A fixed block has to divide the ring-shaped chamber of a vane actuator and stop the vane at both ends of its swing. In mm, z starts at the chamber's middle and x points along the block's centreline. The chamber has radius 13.25 and ends at z ±10.25, with 1.5 corners. The turning hub has radius 4.5; rubber collars rise from it at 45°, from z ±9.25 to radius 5.5 at ±10.25. Each end wall has two blind holes, 3.3 across and 2.2 deep, at x 9.5, y ±3. The vane stops with its mid-plane at ±45° and its pads 2.3 in front of that plane. Air holes, 1.5 across, enter the bore at ±25° and must stay open. A rubber frame seal, 1.1 wide, goes round the block and needs 1.5 of depth from every wall. The block resists 1.1 N m in greased air at 5 to 60 °C. Yearly need: 5,000.

Acetal suits a greased part that takes repeated light blows, and injection moulding forms its slanted faces, groove and pegs in one shot.

The two stop faces lie flat against the vane's pads at ±45°. Behind them the corners are cut back to meet the bore at 18°, clear of the air holes, whose edges begin near 22°.

Pegs of 3.1 mm enter the end-wall holes. The air acts at a mean radius of 8.9 mm, where 1.1 N m makes about 125 N, or 4 MPa of shear if all four share it. They stop 0.65 mm short of the floors, which leaves room for the gate mark on one tip.

The block stands 0.1 mm off the bore, 0.15 off the end walls and 0.4 off the hub; the frame seal in its 1.6 mm groove closes these gaps. Four pockets in the back leave side and end walls of about 1.8 mm, and 1 degree of draft releases it.

The model, in FreeCAD:

```python
"""Stopper."""

import math
import FreeCAD as App
import Part
from FreeCAD import Vector

BODY_D = 42
LEAD_IN = 0.3
BORE_D = 26.5
CHAMBER_L = 20.5
CHAMBER_CORNER = 1.5
GLAND_D = 10.1  # bore round the shaft in each end wall; the collar shuts its mouth
HUB_D = 9  # polished to Ra 0.2 for the stopper's seal
SWING = 270
VANE_T = 3.8
BUMPER_H = 0.4
COLLAR_SQUEEZE = 0.15
WALL_GAP, END_GAP = 0.1, 0.15  # to the bore and to the end walls
NOSE_GAP = 0.4  # to the hub and the collars
WING_AT = 9.5  # widest place, from the axis
BACK_ANGLE = 18  # the back leaves the bore here, short of the air holes
STOPPER_WALL, STOPPER_RIB = 1.8, 1.2
POCKET_FLOOR, POCKET_CORNER = 8, 0.3  # floor from the axis
DRAFT = 1
GROOVE_W, GROOVE_DEPTH, GROOVE_CORNER = 1.6, 1.5, 0.6  # depth from the chamber's walls
GROOVE_WALL = 0.8
PEG_HOLE_D = 3.3
PEG_SPAN = 6
PEG_PLAY, PEG_L, PEG_ROOT = 0.2, 1.7, 0.25  # each tip stays 0.65 off its hole's floor, room for the gate's vestige either way round
BODY_R = BODY_D / 2
BORE_R = BORE_D / 2
HUB_R = HUB_D / 2
WALL_Z = CHAMBER_L / 2
STOPPER_Z = WALL_Z - END_GAP
GLAND_R = GLAND_D / 2
MOUTH_R = GLAND_R + LEAD_IN
CREST_R = MOUTH_R + COLLAR_SQUEEZE
FLANK = CREST_R - HUB_R  # the collar rises from the hub to its crest at 45 degrees
STOP_ANGLE = (360 - SWING) / 2  # from the stopper's middle to the vane's, at either end of the swing
SLOPE = math.tan(math.radians(DRAFT))
PEGS = [(WING_AT, PEG_SPAN / 2), (WING_AT, -PEG_SPAN / 2)]


def polar(radius, angle):
    return radius * math.cos(math.radians(angle)), radius * math.sin(math.radians(angle))


def closed_face(points):
    return Part.Face(Part.makePolygon(points + points[:1]))


def plan(points):
    """A closed outline of (x, y) points."""
    return closed_face([Vector(x, y, 0) for x, y in points])


def half_section(points, side=1):
    """A closed outline of (radius, z) points; side -1 turns it toward the rear."""
    return closed_face([Vector(r, 0, side * z) for r, z in points])


def extrude_both(face, way):
    """Extrude a face by the vector way to each side."""
    return face.translated(way * -1).extrude(way * 2)


def chamber(grow=0):
    """The chamber, grown by an even amount."""
    r, z = BORE_R + grow, WALL_Z + grow
    body = Part.makeCylinder(r, 2 * z, Vector(0, 0, -z))
    rims = [e for e in body.Edges if isinstance(e.Curve, Part.Circle)]
    return body.makeFillet(CHAMBER_CORNER + grow, rims)


def flank_bevel(offset, side):
    """A collar's flank carried on past hub and end wall, and moved outward by offset."""
    r, z = CREST_R + offset * math.sqrt(2) + FLANK, WALL_Z + FLANK
    return half_section([(0, z - r), (r, z), (0, z)], side)


def stop_face_y(x, inset=0):
    """Half the stopper's width at x: where the bumper lies at the end of the swing."""
    a = math.radians(STOP_ANGLE)
    return x * math.tan(a) - (VANE_T / 2 + BUMPER_H + inset) / math.cos(a)


def drafted(x0, x1, half, way=1):
    """An outline from x0 to x1, half wide to each side at the wings, and narrower (way -1: wider) away from them."""
    upper = [(x, half - way * SLOPE * abs(x - WING_AT)) for x in (x0, WING_AT, x1)]
    return upper + [(x, -y) for x, y in reversed(upper)]


def groove_floor():
    """What the frame seal is stretched round."""
    section = half_section(drafted(HUB_R + GROOVE_DEPTH, BORE_R - GROOVE_DEPTH, WALL_Z - GROOVE_DEPTH))
    floor = extrude_both(section, Vector(0, GROOVE_W, 0))
    corners = [e for e in floor.Edges if abs(e.CenterOfMass.y) < 0.01 and abs(e.CenterOfMass.x - WING_AT) > 1]
    return floor.makeFillet(GROOVE_CORNER, corners)


def stopper_pockets():
    """Four pockets in the back, which keep the walls even."""
    length = STOPPER_Z - STOPPER_WALL - STOPPER_RIB / 2
    y0, z0 = GROOVE_W / 2 + GROOVE_WALL, STOPPER_RIB / 2
    y1, z1 = y0 + BORE_R / 2, z0 + length
    wires = []
    for depth in (0, BORE_R / 2 + 1):
        x, d = BORE_R - depth, depth * SLOPE
        corners = [(y0 + d, z0 + d), (y1 - d, z0 + d), (y1 - d, z1 - d), (y0 + d, z1 - d), (y0 + d, z0 + d)]
        wires.append(Part.makePolygon([Vector(x, y, z) for y, z in corners]))
    pocket = Part.makeLoft(wires, True, True)
    limits = plan([(x, side * stop_face_y(x, STOPPER_WALL)) for x, side in ((POCKET_FLOOR, -1), (BODY_R, -1), (BODY_R, 1), (POCKET_FLOOR, 1))])
    pocket = pocket.common(extrude_both(limits, Vector(0, 0, WALL_Z)))
    pocket = pocket.makeFillet(POCKET_CORNER, [e for e in pocket.Edges if e.CenterOfMass.x < BORE_R - WALL_GAP])
    pair = [pocket, pocket.mirror(Vector(0, 0, 0), Vector(0, 1, 0))]
    return pair + [p.mirror(Vector(0, 0, 0), Vector(0, 0, 1)) for p in pair]


nose, back = HUB_R + NOSE_GAP, polar(BORE_R, BACK_ANGLE)
flank = [(nose, stop_face_y(nose)), (WING_AT, stop_face_y(WING_AT)), back, (BORE_R + 1, 0)]

groove = extrude_both(plan(drafted(0, BODY_R, GROOVE_W / 2, -1)), Vector(0, 0, WALL_Z))
groove = groove.cut(groove_floor())

stopper = extrude_both(plan([(x, -y) for x, y in flank[:-1]] + flank[::-1]), Vector(0, 0, WALL_Z))
# Back and corners follow the chamber, the nose clears the collars; the ends are drafted from the wings
stopper = stopper.common(chamber(-WALL_GAP))
for side in (1, -1):
    stopper = stopper.cut(extrude_both(flank_bevel(NOSE_GAP, side), Vector(0, BORE_R, 0)))
stopper = stopper.common(extrude_both(half_section(drafted(0, BODY_R, STOPPER_Z)), Vector(0, BORE_R, 0)))
stopper = stopper.cut(groove)
for pocket in stopper_pockets():
    stopper = stopper.cut(pocket)

# Pegs that take the stop load into both end walls, chamfered at root and tip
r, tip = (PEG_HOLE_D - PEG_PLAY) / 2, STOPPER_Z + PEG_L
sunk = STOPPER_Z - PEG_ROOT
peg = [(0, sunk), (r + PEG_ROOT + END_GAP, sunk), (r + PEG_ROOT + END_GAP, STOPPER_Z - END_GAP), (r, STOPPER_Z + PEG_ROOT), (r, tip - LEAD_IN), (r - LEAD_IN, tip), (0, tip)]
pegs = []
for side in (1, -1):
    turned = half_section(peg, side).revolve(Vector(0, 0, 0), Vector(0, 0, 1), 360)
    pegs += [turned.translated(Vector(x, y, 0)) for x, y in PEGS]

result = stopper.multiFuse(pegs).removeSplitter()
Part.show(result)
```
